We need the piece that closes the lower end of each corner post of a drinks kiosk and takes its levelling foot. Datum is the centre of the post's end face.

The post is S235 tube, 40 × 40 outside with 4 mm walls and 6 mm outer corner radii. The foot's M16 × 2 stud comes up on the post's axis and may run on into the tube. A lock nut 24 across flats and 14.8 high tightens from below. The post's end stands 77 mm above the foot's hexagon, and at least 30 mm of that must stay free for levelling. A side skin lies against the post's outer face and reaches 9 mm below its end, so nothing may stick out there.

On an uneven floor two feet carry everything: 549 kg with a person leaning on the counter, or 2.7 kN each. The floor gets mopped. Yearly need: 200.

The plate has to turn a hollow tube end into a thread that carries 2.7 kN. S235 welds to the post without trouble, and a laser cuts the outline from plate. Bare, it would rust over a mopped floor, so it is painted with the frame after welding, with the thread plugged, and the stud goes in greased.

The outline repeats the post's, 40 × 40 with 6 mm corners, so the weld runs round a flush edge. On the skin's side the bead is ground flush, and the side skin passes it; the feet's load goes from plate to tube by contact. The plate is 15 mm thick, which gives seven and a half turns of M16 × 2. Over half the thread's cylinder, π × 16 × 15 / 2 = 377 mm², the load is 7 MPa.

The hole sits in the centre and is drilled and tapped, because a laser cut through 15 mm leaves a tapered, hardened wall for the tap. Below the plate and its nut, 77 − 15 − 14.8 = 47 mm remain for levelling.

CAD program (CadQuery, mm):

```python
"""Foot plate. z = 0 is its underside, where the lock nut bears; the post's end, the brief's datum, lies at z = 15."""

import cadquery as cq

TUBE = 40
TUBE_WALL = 2
TAPPED_WALL = 4
FOOT_PLATE_T = 15
LEVELLING_FOOT_M = 16  # thread diameter, M
thick = FOOT_PLATE_T
thread = LEVELLING_FOOT_M
off_centre = 0
longer = 0

result = (
    cq.Workplane("XY")
    .center(0, longer / 2)
    .rect(TUBE, TUBE + longer)
    .extrude(thick)
    .edges("|Z")
    .fillet(TAPPED_WALL + TUBE_WALL)
    .cut(cq.Workplane("XY").center(off_centre, longer).circle(thread / 2).extrude(thick))
)
```
